Dust must not slip past the edge of a vacuum's fine filter. The filter lies in a rectangular well that measures 124 by 52 mm at its floor. Under it, on that floor, lie a mesh and a coarse foam pad, together 3.4 mm thick and 116 by 44 mm, centred. The filter's stiff frame is 123.6 by 51.6 mm outside and 3.5 mm wide, and the skirt of a hooked cover presses it down to 3.4 mm above the floor. Mesh and pad lie within the frame's opening and don't carry it.

Seal the space between frame and floor, round mesh and pad. The cover can spare about 5 N for this. The filter is taken out for cleaning every few weeks, and the part stays in the well. The air pressure across it is at most 2,000 Pa. 100,000 a year.

The cover's skirt holds the frame 3.4 mm above the floor, and this height varies a little with the mouldings and the frame's thickness. A soft foam ring follows that; a rubber one would push too hard. At 5 mm free thickness the foam is squeezed by 32 % and presses with about 3.5 kPa, above the 2 kPa of air.

The ring has the frame's outline, 123.6 by 51.6 mm, so it drops into the well with about 0.2 mm to spare at each side. It is 3.5 mm wide, as the frame is, so all of it is pressed. The opening of 116.6 by 44.6 mm leaves 0.3 mm round the mesh and keeps it centred.

Its area is 1,175 mm², so it takes 4.1 N of the cover's 5. It is a flat ring with square edges, cut from sheet on a steel-rule die.

CAD program (build123d, mm):

```python
"""Filter seal. Lies round mesh and foam, under the pleated filter's frame, so that no dust passes it by"""

import math
from build123d import *

DRAFT = 0.6
BULKHEAD_Y = -62
BIN_GASKET, FILTER_SEAL = (4.5, 3), (5, 3.5)  # the bin's front gasket: free thickness and gap; this seal: free thickness and width
BIN_Y = BULKHEAD_Y - BIN_GASKET[1]
LID_T = 1.8
FILTER_WELL = (64, BIN_Y - 56)
ADD = Mode.ADD
FAR = 400


def oblong(x0, x1, y0, y1, radius=0):
    with BuildSketch() as sketch:
        with Locations(((x0 + x1) / 2, (y0 + y1) / 2)):
            Rectangle(abs(x1 - x0), abs(y1 - y0))
        if radius:
            fillet(sketch.vertices(), radius)
    return sketch.sketch


def plate(width, depth, radius=0, at=(0, 0)):
    return oblong(at[0] - width / 2, at[0] + width / 2, at[1] - depth / 2, at[1] + depth / 2, radius)


def drawn(sketch, root, tip, draft=DRAFT, on=Plane.XY):
    """The solids of a sketch, extruded between two levels of a plane, their sides leaning in toward the tip."""
    solids = []
    for face in sketch.faces():
        solid = Solid.extrude(face.moved(Location((0, 0, root))), (0, 0, tip - root))
        if draft:
            sides = [f for f in solid.faces() if abs(f.normal_at().Z) < 0.5]
            solid = solid.draft(sides, Plane((0, 0, root), z_dir=(0, 0, tip - root)), draft)
        solids.append(solid.moved(on.location))
    return solids


def level_edges(shape, z):
    return shape.edges().filter_by(lambda edge: all(abs(edge.position_at(t).Z - z) < 0.001 for t in (0, 0.5, 1)))


def rooted(solid, z, radius):
    """A wall or boss that starts at the level z, with a fillet all round its root."""
    slab = drawn(plate(2 * FAR, 2 * FAR), z, z - math.copysign(1, solid.center().Z - z), 0)[0]
    standing = (slab + solid).solid()
    return (standing.fillet(radius, level_edges(standing, z).filter_by(lambda edge: edge.length < 2 * FAR - 1)) - slab).solid()


def rise(sketch, root, tip, mode=ADD, draft=DRAFT, on=Plane.XY, pair=False, radius=0):
    """Extrude with draft; pair repeats the feature on the left side, and radius rounds its root."""
    solids = [rooted(s, root, radius) if radius else s for s in drawn(sketch, root, tip, draft, on)]
    add(solids + [s.mirror(Plane.YZ) for s in solids if pair], mode=mode)


FILTER = (2 * (FILTER_WELL[0] - LID_T) - 0.8, BIN_Y - FILTER_WELL[1] - 2 * LID_T - 0.8)

thickness, width = FILTER_SEAL
with BuildPart() as seal:
    rise(plate(*FILTER, 2) - plate(FILTER[0] - 2 * width, FILTER[1] - 2 * width, 1), 0, thickness, draft=0)

result = seal.part
```
